- Passes torque from a small steel pinion to the output wheel of a micro servo: 4.2:1 in, 3:1 out.
- Heights are from this gear's underside, which rests on another gear turning on the same pin.
- Pin: hardened, 1.38 mm.
- Driving pinion: 10 teeth, module 0.2, 25 degrees, shifted +0.35, 5.2 mm away, from -0.2 to 2.2.
- Driven wheel: 30 teeth, module 0.3, 25 degrees, shifted -0.3, 6.0 mm away, from 2.2 to 5.6.
- The output's 3 mm stem passes 6.0 mm away, below its wheel.
- Ceiling at 5.8. There the output bearing's outer ring comes within 1.5 mm of the pin's axis.
- Load: 0.26 N m at stall, for a second at a time; 320 rpm unloaded. Greased.
- The maker's gear cutters start at module 0.3.
- 10,000 a year.

The ratios and centre distances fix 42 teeth of module 0.2 below and 10 of module 0.3 above. With 0.26 N m between them they are best in one piece. The shop cannot cut module 0.2, so the gear is moulded in stainless 420, then drilled, broached, hardened and ground to length.

The wheel is 2 mm thick and 8.66 across, which passes the output's stem by 0.17 mm. The pinion is shifted outward by 0.3 module; ten teeth at 25 degrees need about 0.1 to escape undercut, and the rest thickens their roots. Under them 0.53 mm of steel remains round the 1.4 mm bore.

The pinion's tips reach 1.88 mm from the axis, far enough to rub on the bearing's ring. A 2.3 mm hub, 0.1 high, therefore ends the gear and takes the thrust against the ceiling, with 0.1 of end play. The bore runs the full 5.7 mm, to spread the load on the pin.

CAD program (CadQuery, mm):

```python
"""Third gear, about its own axis. Its underside is at z = 17, so heights here are 17 more than from the underside."""

import math
import cadquery as cq

STAGES = [(0.2, 8, 40, 0.8), (0.2, 12, 40, 1), (0.2, 10, 42, 2), (0.3, 10, 30, 3.4)]
PRESSURE_ANGLES = [25, 20, 25, 25]
SHIFTS = [0.3, 0.4, 0.35, 0.3]  # of each pinion outward and its wheel inward, in modules
TOPPINGS = [0.15, 0.05, 0.12, 0.05]  # taken off each pinion's tips to leave them a land, in modules
BACKLASH = [0.05, 0.04, 0.03, 0.025]  # 0.5 degrees at the output
TIP_CLEARANCE, ROOT_FILLET = 0.2, 0.35  # in modules
FACING = [0, 0.5, 0, 0]  # turns from +X to where each pinion meets its wheel
FACES = [face for *_, face in STAGES]
Z_BRIDGE = 15.6
WHEEL_GAP, END_PLAY = 0.2, 0.1
Z_SECOND_WHEEL = Z_BRIDGE + WHEEL_GAP
Z_THIRD_WHEEL = Z_SECOND_WHEEL + FACES[1] + WHEEL_GAP
Z_OUTPUT_WHEEL = Z_THIRD_WHEEL + FACES[2] + WHEEL_GAP
Z_CEILING = Z_OUTPUT_WHEEL + FACES[3] + WHEEL_GAP
THIRD_HUB_D = 2.3
MIDDLE_BORE_D = 1.4


def polar(radius, angle):
    return radius * math.cos(angle), radius * math.sin(angle)


def gear_outline(stage, teeth, shift, addendum, dedendum, phase):
    """Involute teeth with rounded roots; the first stands phase pitches from +X."""
    module, angle = STAGES[stage][0], math.radians(PRESSURE_ANGLES[stage])
    pitch_r, fillet_r = module * teeth / 2, module * ROOT_FILLET
    base_r, tip_r, root_r = pitch_r * math.cos(angle), pitch_r + module * addendum, pitch_r - module * dedendum
    thickness = module * (math.pi / 2 + 2 * shift * math.tan(angle)) - BACKLASH[stage] / 2

    def half(radius):
        roll = math.acos(min(1, base_r / radius))
        return thickness / (2 * pitch_r) + math.tan(angle) - angle - math.tan(roll) + roll

    # The fillet touches the root circle and the flank, which runs radially inside the base circle
    centre_r = root_r + fillet_r
    if centre_r > math.hypot(base_r, fillet_r):
        foot_r, spread = math.hypot(base_r, math.sqrt(centre_r ** 2 - base_r ** 2) - fillet_r), half(centre_r) + fillet_r / base_r
    else:
        foot_r, spread = math.sqrt(centre_r ** 2 - fillet_r ** 2), half(base_r) + math.asin(fillet_r / centre_r)
    arcs, step = 2 if shift > 0 else 1, 2 * math.pi / teeth  # a pinion's flank is the more curved
    flank = [foot_r + (tip_r - foot_r) * k / (2 * arcs) for k in range(2 * arcs + 1)]
    outline = cq.Workplane("XY").moveTo(*polar(root_r, phase * step - spread))
    for middle in ((k + phase) * step for k in range(teeth)):
        rising = [polar(r, middle - half(r)) for r in flank]
        falling = [polar(r, middle + half(r)) for r in reversed(flank)]
        outline = outline.radiusArc(rising[0], fillet_r)
        for k in range(arcs):
            outline = outline.threePointArc(*rising[2 * k + 1:2 * k + 3])
        outline = outline.threePointArc(polar(tip_r, middle), falling[0])
        for k in range(arcs):
            outline = outline.threePointArc(*falling[2 * k + 1:2 * k + 3])
        outline = outline.radiusArc(polar(root_r, middle + spread), fillet_r)
        outline = outline.threePointArc(*[polar(root_r, middle + a) for a in (step / 2, step - spread)])
    return outline.close()


def addenda(stage):
    """Of pinion and wheel, in modules."""
    return 1 + SHIFTS[stage] - TOPPINGS[stage], 1 - SHIFTS[stage]


def pinion_outline(stage):
    teeth, (pinion, wheel) = STAGES[stage][1], addenda(stage)
    return gear_outline(stage, teeth, SHIFTS[stage], pinion, wheel + TIP_CLEARANCE, FACING[stage] * teeth)


def wheel_outline(stage):
    teeth, (pinion, wheel) = STAGES[stage][2], addenda(stage)
    return gear_outline(stage, teeth, -SHIFTS[stage], wheel, pinion + TIP_CLEARANCE, (FACING[stage] + 0.5) * teeth + 0.5)


def slab(outline, z0, z1):
    """Extrudes an outline from one height to another."""
    return outline.extrude(z1 - z0).translate((0, 0, z0))


wheel, pinion = wheel_outline(2), pinion_outline(3)
z_wheel_top, z_pinion_top, z_end = Z_THIRD_WHEEL + FACES[2], Z_OUTPUT_WHEEL + FACES[3], Z_CEILING - END_PLAY
hub = cq.Workplane("XY").circle(THIRD_HUB_D / 2)
bore = cq.Workplane("XY").circle(MIDDLE_BORE_D / 2)

result = (
    slab(wheel, Z_THIRD_WHEEL, z_wheel_top)
    .union(slab(pinion, z_wheel_top, z_pinion_top))
    .union(slab(hub, z_pinion_top, z_end))  # keeps the teeth off the upper bearing
    .cut(slab(bore, Z_THIRD_WHEEL, z_end))
)
```
